Design the back half of a toy remote control; 50,000 a year. Datum: centre of the back face, z toward the front, x toward the aerial.

- Front half: meets at z = 15, 106 x 116 mm, corner radius 20; 2.2 x 9.5 mm screws at (-35, ±43) and (41, ±20).
- Three AAA cells along y: axes at x = -37, -26.2 and -15.4, z = 7. With springs and contacts they take 51.2 mm.
- Contacts at each end: 0.46 mm barbed plates, 20.65 mm wide, and 9.85 mm with a solder tag.
- Door: 35.2 x 66.1 x 1.6 mm, flush, y = -30.1 to 36; two tongues at the low end, a 2.2 x 6.5 mm screw at (-26.2, 31.2) in a 7.4 mm round boss that reaches z = 3.2.
- Circuit board: underside z = 9.4, from x = -7.5; key presses load it near (27, 0).
- Two clip-on catches: each a pair of 1.2 mm prongs, 7.6 mm across the pair and 3 mm high, under the seam at y = ±43 on the -x edge; their barbs catch 8.6 mm in from that edge.
- Shoulder keys: 9.4 mm round, centred on the seam, 27° round each +x corner.
- Aerial stub: its 20 mm wide collar sits in a notch in the front half's +x edge, open to the seam; the collar's underside is at z = 16.5, and this part closes the notch below it.

Cells, door and screws all load from the back, so I form the bay as a box open to the back, in one ABS moulding with 2 mm outer walls. Everything draws along z.

The bay is 32.8 mm wide with saddles between the cells. Ribs at its ends hold the contact plates against the walls, and two slots in its ceiling let the solder tags through. A toy's battery bay must carry polarity and voltage marks, and here the middle cell lies the other way round from its neighbours, which a bare bay wouldn't show. So each cell has its outline, 28 x 6.5 mm, with plus, minus and 1.5 V in it, sunk 0.3 mm into the 1.4 mm ceiling: plus at the high-y end for x = -37 and -15.4, at the low-y end for x = -26.2. Raised marks would foul the cells, as one of 10.5 mm comes within 0.15 mm of the ceiling. The door sits in a recess with 0.15 mm of play; windows at one end take its tongues, and a boss at the other takes its screw.

Case screws sit in 4.8 mm wells that end in a 2 mm web, so a 9.5 mm screw still has 7.5 mm for the front half. Eight tabs rise 1.5 mm past the seam and locate the front with 0.12 mm of play. A post at (27, 0) backs the board under the keys. Paired ribs inside the wall give the catches' prongs an edge to snap behind.

CAD program (CadQuery, mm):

```python
"""Rear shell."""

import math
import cadquery as cq

LEAST_DRAFT = 0.7
CASE_L, CASE_W, CASE_CORNER = 106, 116, 20
SEAM, FACE, WALL, TEXTURE_DRAFT = 15, 31, 2, 3
FRONT_EDGE = 14
REVEAL = 0.5
REAR_EDGE = 9
RIB_T, RIB_TO, RIB_PITCH, TAB_H, TAB_PLAY = 1.1, 4.6, 56, 1.5, 0.12  # ribs in the rear shell that locate the front
CORNER_X, CORNER_Y = CASE_L / 2 - CASE_CORNER, CASE_W / 2 - CASE_CORNER
KEY_PLAY = 0.2
COLLAR_W = 20
LUG_Y = 43
LUG_W = 7.6
PRONG_H = 3
PRONG_PLAY = 0.1
PRONG_LEAN = 0.12
BARB_AT = 8.5
SHOULDER_ANGLE = 27
SHOULDER_D = 9.4
TX_T = 1.6
TX_TOP = SEAM - 4
TX_Z = TX_TOP - TX_T
TX_PROP = (27, 0)  # a post under the middle keys
CASE_SCREWS = [(x, s * y) for x, y in ((-35, 43), (41, 20)) for s in (1, -1)]
SCREW_CLEAR = 2.5
SCREW_PILOT = 1.75
SCREW_WELL = 4.8
BOSS_D = 4.5
AAA_L = 44.3
AAA_PITCH = 10.8
BAY_X, BAY_W, BAY_TOP, BAY_WALL = -26.2, 32.8, 12.4, 1.4
CONTACT_T = 0.46
CONTACT_CORNER = 0.5
GROOVE = 0.62
STUD_H = 0.8
SPRING_FITTED = 5.2
BAY_L = AAA_L + SPRING_FITTED + 2 * CONTACT_T + STUD_H
DOOR_T, DOOR_LEDGE, DOOR_PLAY = 1.6, 1.2, 0.15
DOOR_END, DOOR_SCREW_Y, DOOR_TO = -BAY_L / 2 - 4.5, BAY_L / 2 + 5.6, BAY_L / 2 + 10.4
NAIL_W = 8
NAIL_L = 3
NAIL_H = 1.6
TONGUE_W = 5
TONGUE_PITCH = 18
TAG_W = 3.4
TAG_PLAY = 0.1  # in its slot, beside the radii at its root
MARK_L, MARK_W, MARK_LINE, MARK_DEPTH = 28, 6.5, 0.5, 0.3  # a cell's outline, in proportion, in the bay's ceiling
SIGN, SIGN_AT = 3.2, 10  # plus and minus, so far from the outline's middle
VOLTS = [  # 1.5 V, drawn as outlines so that it needs no font
    [(-3.7, -1.5), (-3.2, -1.5), (-3.2, 1.5), (-3.6, 1.5), (-4.4, 0.8), (-4.4, 0.2), (-3.7, 0.8)],
    [(-2.6, -1.5), (-2.1, -1.5), (-2.1, -1), (-2.6, -1)],
    [(-1.5, -1.5), (0.3, -1.5), (0.3, 0.4), (-1, 0.4), (-1, 1), (0.3, 1), (0.3, 1.5), (-1.5, 1.5), (-1.5, -0.1), (-0.2, -0.1), (-0.2, -1), (-1.5, -1)],
    [(2.25, -1.5), (2.75, -1.5), (3.7, 1.5), (3.15, 1.5), (2.5, -0.55), (1.85, 1.5), (1.3, 1.5)]]
LEAN = math.tan(math.radians(LEAST_DRAFT))


def polar(r, angle, across=0):
    """The point r along a line at that angle, and so far to its left."""
    c, s = math.cos(math.radians(angle)), math.sin(math.radians(angle))
    return r * c - across * s, r * s + across * c


def rounded_block(w, l, r, z, height, at=(0, 0), taper=0):
    """A block with rounded corners, standing on z."""
    plan = cq.Sketch().rect(w, l).vertices().fillet(r)
    return cq.Workplane("XY", origin=(*at, z)).placeSketch(plan).extrude(height, taper=taper)


def drafted_blocks(plan, z, height, taper):
    """A block for each (centre, size) in the plan, from z up or down, narrowing by the taper."""
    lean = 2 * abs(height) * math.tan(math.radians(taper))
    blocks = [
        cq.Workplane("XY", origin=(x, y, z))
        .rect(w, l)
        .workplane(offset=height)
        .rect(w - lean, l - lean)
        .loft(ruled=True)
        .val()
        for (x, y), (w, l) in plan
    ]
    return cq.Workplane(obj=cq.Compound.makeCompound(blocks))


def cones(points, z, z_to, r, r_to):
    """A cone at each point, from radius r at z up to r_to at z_to."""
    cone = cq.Solid.makeCone(r, r_to, z_to - z)
    return cq.Workplane(obj=cq.Compound.makeCompound([cone.moved(cq.Location(cq.Vector(x, y, z))) for x, y in points]))


def case_half(way, inset=0):
    """The solid form of the front (1) or rear (-1) half, or of its room."""
    height, edge = (FACE - SEAM, FRONT_EDGE) if way > 0 else (SEAM, REAR_EDGE)
    half = rounded_block(
        CASE_L - 2 * inset, CASE_W - 2 * inset, CASE_CORNER - inset, SEAM, height - inset, taper=TEXTURE_DRAFT
    )
    half = half.faces(">Z").edges().fillet(edge - inset)
    if way < 0:
        half = half.mirror("XY", (0, 0, SEAM))
    return half


def shoulder_plane(side):
    """On the case's corner, with z pointing out along the shoulder key."""
    out = (*polar(1, side * SHOULDER_ANGLE), 0)
    x, y = polar(CASE_CORNER, side * SHOULDER_ANGLE)
    return cq.Plane(origin=(CORNER_X + x, side * CORNER_Y + y, SEAM), xDir=(0, 0, 1), normal=out)


def rib_plan(inset):
    """Two ribs on each side, from that far inside the case's edge."""
    x, y = (CASE_L - inset - RIB_TO) / 2, (CASE_W - inset - RIB_TO) / 2
    plan = []
    for i in (1, -1):
        for j in (1, -1):
            plan.append(((i * x, j * RIB_PITCH / 2), (RIB_TO - inset, RIB_T)))
            plan.append(((i * RIB_PITCH / 2, j * y), (RIB_T, RIB_TO - inset)))
    return plan


def locating_ribs():
    beside = (LUG_W + RIB_T) / 2 + PRONG_PLAY + PRONG_LEAN
    lug_ribs = [  # a rib on each side of a lug's prongs
        ((-CASE_L / 2 + BARB_AT / 2, s * LUG_Y + t * beside), (BARB_AT, RIB_T + 0.1))
        for s in (1, -1)
        for t in (1, -1)
    ]
    ribs = drafted_blocks(rib_plan(WALL / 2) + lug_ribs, SEAM, -SEAM, -LEAST_DRAFT)
    tabs = drafted_blocks(rib_plan(WALL + TAB_PLAY), SEAM, TAB_H, TEXTURE_DRAFT)
    return case_half(-1, WALL - 0.5).intersect(ribs).union(tabs)


def door_outline(grow, z, height):
    return rounded_block(
        BAY_W + 2 * (DOOR_LEDGE + grow),
        DOOR_TO - DOOR_END + 2 * grow,
        1.5 + grow,
        z,
        height,
        at=(BAY_X, (DOOR_END + DOOR_TO) / 2),
    )


TONGUES = [BAY_X + s * TONGUE_PITCH / 2 for s in (1, -1)]
DIVIDE = AAA_PITCH / 2  # between a bridge contact and an end contact


def tongue_windows():
    """The door's tongues pass the ledge and hook over the floor."""
    through = (
        cq.Workplane("XY", origin=(0, 0, DOOR_T))
        .pushPoints([(x, DOOR_END - DOOR_PLAY + 1.5) for x in TONGUES])
        .rect(TONGUE_W + 0.6, 3)
        .extrude(2)
    )
    over = (
        cq.Workplane("XY", origin=(0, 0, WALL))
        .pushPoints([(x, DOOR_END - 1.2) for x in TONGUES])
        .rect(TONGUE_W + 0.6, 3)
        .extrude(DOOR_T)
    )
    return through.union(over)


def lug_notches():
    return (
        cq.Workplane("XY", origin=(0, 0, SEAM))
        .pushPoints([(-CASE_L / 2 + BARB_AT / 2, s * LUG_Y) for s in (1, -1)])
        .rect(BARB_AT + 2, LUG_W + 2 * PRONG_PLAY)
        .extrude(-(PRONG_H + 2 * PRONG_PLAY))
    )


END_CONTACT_W = BAY_W / 2 - DIVIDE - 0.55
END_X = (END_CONTACT_W - BAY_W) / 2

shell = case_half(-1).cut(case_half(-1, WALL)).union(locating_ribs())
groove = (  # a groove marks the seam
    cq.Workplane("XY", origin=(0, 0, SEAM - REVEAL))
    .rect(CASE_L + 2, CASE_W + 2)
    .extrude(REVEAL)
    .cut(rounded_block(CASE_L - 2 * REVEAL, CASE_W - 2 * REVEAL, CASE_CORNER - REVEAL, SEAM - REVEAL, REVEAL))
)
shell = shell.cut(groove)
shell = shell.union(  # closes the notch under the antenna
    drafted_blocks([(((CASE_L - WALL) / 2, 0), (WALL - 0.1, COLLAR_W))], SEAM - REVEAL, REVEAL + TAB_H, TEXTURE_DRAFT)
)

# battery bay
shell = (
    shell.union(door_outline(1.2, WALL - 0.5, DOOR_T + 0.2))
    .union(rounded_block(NAIL_W + 3, 2 * NAIL_L + 3, 2, WALL - 0.5, DOOR_T + 0.2, at=(BAY_X, DOOR_TO)))
    .union(
        rounded_block(
            BAY_W + 2 * BAY_WALL + 0.2,
            BAY_L + 2 * BAY_WALL + 0.2,
            1.5,
            WALL,
            BAY_TOP + BAY_WALL - WALL,
            at=(BAY_X, 0),
            taper=LEAST_DRAFT,
        )
    )
    .cut(door_outline(DOOR_PLAY, 0, DOOR_T))
    .cut(rounded_block(NAIL_W, 2 * NAIL_L, 1.5, 0, NAIL_H, at=(BAY_X, DOOR_TO)))
    .cut(drafted_blocks([((BAY_X, 0), (BAY_W, BAY_L))], BAY_TOP, DOOR_T - BAY_TOP, -LEAST_DRAFT))
)

# ribs that keep the contacts against the end walls
rib_y = BAY_L / 2 - GROOVE - 0.5
contact_ribs, rib_stems = [], []
for s in (1, -1):
    contact_ribs += [
        ((BAY_X - BAY_W / 2, s * rib_y), (2.2, 1)),
        ((BAY_X + BAY_W / 2, s * rib_y), (2.2, 1)),
        ((BAY_X - s * DIVIDE, s * rib_y), (3.2, 1)),
    ]
    rib_stems.append(((BAY_X - s * DIVIDE, s * (BAY_L / 2 - 0.2)), (1.1, 1.4)))
for plan in (contact_ribs, rib_stems):
    shell = shell.union(drafted_blocks(plan, BAY_TOP, DOOR_T + 1.6 - BAY_TOP, LEAST_DRAFT))

for s in (1, -1):  # saddles between the cells
    saddle = [(BAY_X + s * DIVIDE + x, BAY_TOP - z) for x, z in ((-1.4, 0), (-0.45, 1.9), (0.45, 1.9), (1.4, 0))]
    shell = shell.union(cq.Workplane("XZ").polyline(saddle).close().extrude(AAA_L / 3, both=True))

shell = shell.cut(  # the end contacts' tags pass inside
    cq.Workplane("XY", origin=(0, 0, BAY_TOP))
    .pushPoints([(BAY_X + s * END_X, s * (BAY_L / 2 - 0.55)) for s in (1, -1)])
    .rect(TAG_W + 2 * (CONTACT_CORNER + TAG_PLAY), 1.1)
    .extrude(BAY_WALL)
)

# the cells' marks, read from the back
mark = (
    cq.Workplane(cq.Plane(origin=(BAY_X, 0, BAY_TOP), xDir=(0, 1, 0), normal=(0, 0, -1)))
    .rect(MARK_L, MARK_W)
    .rect(MARK_L - 2 * MARK_LINE, MARK_W - 2 * MARK_LINE)
    .extrude(-MARK_DEPTH)
    .moveTo(MARK_L / 2 + 0.2, 0)  # plus pip
    .rect(1.2, 2.4)
    .extrude(-MARK_DEPTH)
    .pushPoints([(SIGN_AT, 0), (-SIGN_AT, 0)])
    .rect(SIGN, MARK_LINE)
    .extrude(-MARK_DEPTH)
    .moveTo(SIGN_AT, 0)
    .rect(MARK_LINE, SIGN)
    .extrude(-MARK_DEPTH)
)
for outline in VOLTS:
    mark = mark.polyline(outline).close().extrude(-MARK_DEPTH)
for k, a in ((-1, 0), (0, 180), (1, 0)):  # the middle cell is reversed
    shell = shell.cut(mark.rotate((BAY_X, 0, 0), (BAY_X, 0, 1), a).translate((k * AAA_PITCH, 0, 0)))

shell = shell.cut(tongue_windows())

# seat and boss for the door's screw
door_screw = [(BAY_X, DOOR_SCREW_Y)]
seat = cq.Workplane("XY", origin=(BAY_X, DOOR_SCREW_Y, DOOR_T))
shell = (
    shell.union(seat.circle(5.3).extrude(3))
    .union(cones(door_screw, DOOR_T, DOOR_T + 9.4, BOSS_D / 2 + 0.15, BOSS_D / 2))
    .cut(cq.Workplane("XY", origin=(BAY_X, DOOR_SCREW_Y, DOOR_T)).circle(3.9).extrude(1.6))
    .cut(cones(door_screw, DOOR_T, DOOR_T + 8, SCREW_PILOT / 2 + 0.05, SCREW_PILOT / 2 - 0.05))
    .cut(cones(door_screw, 2 * DOOR_T, 2 * DOOR_T + 0.4, SCREW_CLEAR / 2, SCREW_PILOT / 2))
)

# wells for the case screws, and a post under the board
well_r, post_r, pilot_r = SCREW_WELL / 2, BOSS_D / 2, SCREW_PILOT / 2 + 0.03
shell = (
    shell.union(cones(CASE_SCREWS, 1, SEAM, well_r + 1.2 + (SEAM - 1) * LEAN, well_r + 1.2))
    .cut(cones(CASE_SCREWS, 0, SEAM - WALL, well_r + (SEAM - WALL) * LEAN, well_r))
    .cut(
        cq.Workplane("XY", origin=(0, 0, SEAM))
        .pushPoints(CASE_SCREWS)
        .circle(SCREW_CLEAR / 2)
        .extrude(-WALL)
    )
    .union(cones([TX_PROP], 1, TX_Z, post_r + (TX_Z - 1) * LEAN, post_r))
    .cut(cones([TX_PROP], WALL + 0.3, TX_Z, pilot_r - (TX_Z - WALL - 0.3) * LEAN, pilot_r))
)

for side in (1, -1):
    shell = shell.cut(
        cq.Workplane(shoulder_plane(side)).circle(SHOULDER_D / 2 + KEY_PLAY).extrude(4, both=True)
    )
shell = shell.cut(lug_notches())

result = shell
```
